Three 4 mm tubes and two thin sensor leads climb to a moving door in an open groove, 16 wide and 12 deep, down the middle of an upright beam 80 wide. Something has to keep them in while the beam travels up and down inside a wafer tool.

Measure from the lower of two pairs of M3 threads in the beam, 14 either side of the middle; the upper pair is 110 higher. The lines enter the groove over a blade whose top is 55 below the datum. The door's lower edge is 127 above it, and may be set 1.5 lower. No load worth counting. The wafers' clean air flows past, so no paint and no loose edges. 400 a year.

Nothing here needs stiffness, so a flat laser-cut strip is enough: 5052-H32, 1.2 mm thick, about 18 g, anodised because paint is ruled out.

It is 40 mm wide. That laps the groove by 12 mm a side and takes in the screw holes, 3.4 mm for M3. It runs 15 mm past each pair of screws, 140 mm in all.

Both ends matter. The lower one stops 40 mm above the blade, and the lines bend into the groove through that gap. The upper one stops 2 mm short of the door's edge, so 0.5 mm is left when the door is set at its lowest. The corners are rounded to 3 mm.

CAD program (CadQuery, mm):

```python
"""Duct cover. z = 0 lies 120 below the lower pair of screws; the face at y = 0 lies on the beam."""

import cadquery as cq


def grid(us, vs):
    return [(u, v) for u in us for v in vs]


def pair(half, middle=0):
    return (middle - half, middle + half)


CLEAR = {2: 2.4, 3: 3.4, 4: 4.5, 5: 5.5, 6: 6.6, 8: 9}
SHEET = 1.2  # covers
DUCT_COVER_W, DUCT_COVER_Z, DUCT_COVER_SCREWS = 40, (105, 245), grid(pair(14), (120, 230))

cover = (
    cq.Workplane("XZ")
    .moveTo(0, sum(DUCT_COVER_Z) / 2)
    .rect(DUCT_COVER_W, DUCT_COVER_Z[1] - DUCT_COVER_Z[0])
    .extrude(SHEET)
    .edges("|Y")
    .fillet(3)
    .copyWorkplane(cq.Workplane("XZ"))
    .pushPoints(DUCT_COVER_SCREWS)
    .circle(CLEAR[3] / 2)
    .cutBlind(SHEET)
)

result = cover
```
